- Heated shelf under a removable plastic food tub in a delivery robot; its only support.
- Datum: centre; x along the robot, y across.
- Above: the tub's flat bottom, about 405 × 393 mm.
- Below: four ribs along x, 15 mm wide and 370 long, at y ±50 and ±150, bonded on. Three heater pads, 300 × 80 mm, stick between them and must warm the tub evenly.
- Eight M5 screws at x ±122, y ±50 and ±150 hold the ribs down. Their 9.5 mm heads go in from above and lie inside the ribs.
- Load: 35 kg of food; a kerb landing makes it 3,540 N, spread over the tub's bottom.
- Room: it must lift out through an opening of 454 × 442 mm.
- Spills, washing water, up to 70 °C.
- Thirty a year.

The floor has to spread heat as well as load, which favours aluminium over a plastic or wooden board. It is a flat 5052-H32 sheet, 1.2 mm thick and laser-cut.

The kerb landing presses with 3,540 / (405 × 393) = 0.022 N/mm².

- Between ribs the clear span is 85 mm. As a strip held at both ends it sees about 56 MPa.
- Outside the last rib the tub overhangs by 39 mm: 0.022 × 39² / 2 over 0.24 mm² is about 70 MPa. This edge is the worst place in the sheet, and well within the alloy.

The sheet measures 416 × 398 mm. It supports the whole flat bottom with a little over, and clears the opening by 19 mm or more a side. Corners have a radius of 12 mm.

Eight holes of 10.5 mm let the screw heads through into the ribs. The tub so stands on a flat surface, and the screws clamp the ribs, not the thin sheet.

The part in FreeCAD (millimetres):

```python
"""Cargo floor."""

import FreeCAD as App
import Part
from FreeCAD import Vector

TUB_X = 20  # the middle of tub and cargo floor
FLOOR_RAIL_XS = (TUB_X - 122, TUB_X + 122)
CARGO_FLOOR = (416, 398, 1.2)  # it lifts out through the rim, with its heaters and insulation
RIB_YS = (-150, -50, 50, 150)
RIB_ACCESS = 10.5  # the floor's screws lie sunk in the ribs
SPACERS = [(x, y) for x in FLOOR_RAIL_XS for y in RIB_YS]


def flat(width, height, thickness, corner=0, *patterns):
    """A panel on z = 0; each pattern is a hole size and its places."""
    panel = Part.makeBox(width, height, thickness, Vector(-width / 2, -height / 2, 0))
    if corner:
        uprights = [e for e in panel.Edges if e.BoundBox.ZLength > thickness / 2]
        panel = panel.makeFillet(corner, uprights)
    for d, spots in patterns:
        panel = panel.cut([Part.makeCylinder(d / 2, thickness + 2, Vector(x, y, -1)) for x, y in spots])
    return panel


def in_box(spots):
    return [(x - TUB_X, y) for x, y in spots]


result = flat(*CARGO_FLOOR, 12, (RIB_ACCESS, in_box(SPACERS)))
Part.show(result)
```
